Hydraulic cylinders lift a spraying boom, and this pin joins a cylinder's eye to the boom. Measure along the pin from the middle of the eye. The eye is 60 mm wide with a bushed 70 mm bore. On each side, after a gap of 0.5 mm, comes a boss 90 mm long with a 70 mm H8 bore. The pin goes in from one side. A 10 mm keeper plate, bolted to one boss's outer face, must stop it sliding or turning; the plate's edge lies 27.2 mm from the axis. The cylinder pushes with 258 kN while the eye swings under grease, in spray and grit. 240 pins a year.

Bending governs. If each boss carried its half of the load at mid-length, 129 kN would act on a 60.5 mm lever and bend the pin with 7.8 kN·m, or 232 MPa at 70 mm diameter. Heat-treated 42CrMo4 carries that. Shear is only 34 MPa.

The pin is turned, then hardened and ground so that grit does not score it, and chromed against rust. At 69.94 mm it slides in the H8 bores. It is 263 mm long, flush with one boss and standing 22 mm out of the other. The leading end has a 4 mm long taper, which finds the far boss.

A slot in the end that stands out takes the keeper. It is 10.5 mm wide and cut to 27 mm from the axis, so the 10 mm plate drops in and its edge lies close to the slot's flat floor. That one slot stops both sliding and turning, and weakens no loaded section.

The part in build123d (millimetres):

```python
"""Ram pin."""

from math import radians, sin, tan
from build123d import *

def span(middle, size):
    return middle - size / 2, middle + size / 2


LEFT = (0, 1, 0)
CUT = Mode.SUBTRACT
RAM_EYE = 60
RAM_PIN_D = 70
RAM_BOSS = (130, 90)
KEEPER_T = 10
KEEPER_BITE = 8


def outline(*corners):
    """A face through corners (u, v) or (u, v, radius)."""
    points, ends, edges = [Vector(c[0], c[1]) for c in corners], [], []
    for k, (corner, p) in enumerate(zip(corners, points)):
        r = corner[2] if len(corner) > 2 else 0
        u, v = (points[k - 1] - p).normalized(), (points[(k + 1) % len(points)] - p).normalized()
        half = radians(u.get_angle(v)) / 2
        ends.append((p + u * (r / tan(half)), p + (u + v).normalized() * (r / sin(half) - r), p + v * (r / tan(half))) if r else (p, None, p))
    for (start, middle, end), following in zip(ends, ends[1:] + ends[:1]):
        if middle is not None:
            edges.append(Edge.make_three_point_arc(start, middle, end))
        if (following[0] - end).length > 1e-6:
            edges.append(Edge.make_line(end, following[0]))
    face = Face(Wire(edges))
    return face if face.normal_at().Z > 0 else -face


def panel(u, v, radius=0):
    """A rectangle over two spans; a plain number is a size about zero."""
    (u0, u1), (v0, v1) = (s if isinstance(s, tuple) else span(0, s) for s in (u, v))
    return outline((u0, v0, radius), (u1, v0, radius), (u1, v1, radius), (u0, v1, radius))


def along_y(face, start, end, mode=Mode.ADD):
    """Extrudes a sketch in (x, z)."""
    extrude(Plane.XZ.offset(-start) * face, end - start, dir=LEFT, mode=mode)


def turned(*corners, mode=Mode.ADD):
    """Revolves a line of (radius, z) about z."""
    revolve(Plane.XZ * outline(*corners), Axis.Z, mode=mode)


RAM_PIN_HALF = RAM_EYE / 2 + 0.5 + RAM_BOSS[1]
d = RAM_PIN_D
half = RAM_PIN_HALF

r, end = d / 2 - 0.03, half + KEEPER_T + 12
with BuildPart() as pin:
    turned((0, -half), (r - 2, -half), (r, 4 - half), (r, end - 2), (r - 2, end), (0, end))
    along_y(panel((d / 2 - KEEPER_BITE, d), (half - 0.25, half + KEEPER_T + 0.25), 0.5), -d, d, CUT)

result = pin.part
```
